Job: insulate one upright side of an oven chamber whose air reaches about 240 °C, and cover the ends of the roof and front insulation. Left and right sides are alike, so one pattern should serve both. 6,000 a year.

Coordinates: y from the case front, z from the bench, x outward from the chamber wall.

- The roof is at z 102. From y 45.5 it slopes down at 45 degrees to y 19.5, z 76. Both carry insulation 12 mm thick, whose ends lie at x 0.8. The front board's two outer corners jut out to y 5 and to z 116.5.
- Rear insulation ends at y 229.
- The chamber's foot has its top at z 17.6; washers on it begin at x 14.7, but for the one on the left foot's earth stud, which begins at x 13.7.
- A steel flange crosses just ahead of y 24.3, up to z 76. In front of it a shelf lies at z 76.
- A heater plate, 112 x 22 and 0.8 thick, is centred at y 114, z 86. It must come off, and heaters 17 mm across slide out, with the insulation in place.

I follow the chamber's outline, enlarged by the 12 mm of the neighbouring boards, so that this board closes their ends: top at z 114, rear at y 229, and a 45 degree front running down to a nose at y 7.5 on the shelf. Only the front board's two outer corners stay uncovered, each a triangle 5 mm long and 2.5 mm high, outside the 12 mm layer. There the board as drawn misses its job: aluminium foil tape must go over each triangle, folded onto the front board's foil face, before the case is closed.

Foil-faced ceramic fibre board stands the heat and can be routed without a mould. At 12 mm thick, and set 0.8 mm off the wall, it ends at x 12.8 and leaves 1.9 mm to the washers on the foot, and 0.9 mm to the earth stud's.

Below the nose the board steps back to y 27.8. The step's inside corner has the cutter's 3.5 mm radius, and that is also the gap I leave behind the steel flange, so the flange's top corner doesn't foul it. An opening of 116 x 26 mm goes 2 mm clear round the heater plate, and the heaters leave through it. The board has no handed feature through its thickness, so it fits either side.

CAD program (OpenSCAD, mm):

```openscad
// Side insulation, drawn flat: x here is y from the case front, y is z from the bench,
// and z = 0 is the face toward the chamber, 0.8 off its wall.

$fn = 96;

STEEL = 1.0;
STAINLESS = 0.8;
FOOT_H = 12;
SEAM_Z = 75;
FLOOR_Z = FOOT_H + STEEL;
CHEEK_Y = 23.5;
MOUTH_Y = 19.5;
HOOD_T = 0.5;
ROOF_Z = 102;
CHAMBER_Y = 216.5;
EAVE_Z = SEAM_Z + STEEL;
KNEE_Y = MOUTH_Y + ROOF_Z - EAVE_Z;
STANDOFF = 3;
LINER_Z = FLOOR_Z + STANDOFF + STAINLESS;
LAGGING = 12;
ROUTED_R = 3.5;  // inside corners of fibre board
LAGGING_Y = CHAMBER_Y + HOOD_T + LAGGING;
LAGGING_Z = ROOF_Z + LAGGING;
MIDDLE_Y = 114;
HEATER_Z = 86;
PLATE_L = 112;
PLATE_H = 22;
PLATE_ROOM = 2;

knee = LAGGING * tan(22.5);
nose_y = MOUTH_Y - LAGGING;
y0 = CHEEK_Y + STAINLESS + ROUTED_R;
z0 = LINER_Z + STAINLESS;

module rounded_rectangle(l, h, r) {
    offset(r = r)
        square([l - 2 * r, h - 2 * r], center = true);
}

module outline() {
    difference() {
        // rounds the inside corner under the eave
        offset(r = -ROUTED_R)
            offset(delta = ROUTED_R)
                polygon([
                    [y0, z0],
                    [LAGGING_Y, z0],
                    [LAGGING_Y, LAGGING_Z],
                    [KNEE_Y - knee, LAGGING_Z],
                    [nose_y, EAVE_Z + knee],
                    [nose_y, EAVE_Z],
                    [y0, EAVE_Z]
                ]);
        // the heater plate and the heaters come out through it
        translate([MIDDLE_Y, HEATER_Z])
            rounded_rectangle(PLATE_L + 2 * PLATE_ROOM, PLATE_H + 2 * PLATE_ROOM, ROUTED_R);
    }
}

module board() {
    linear_extrude(height = LAGGING)
        outline();
}

board();
```
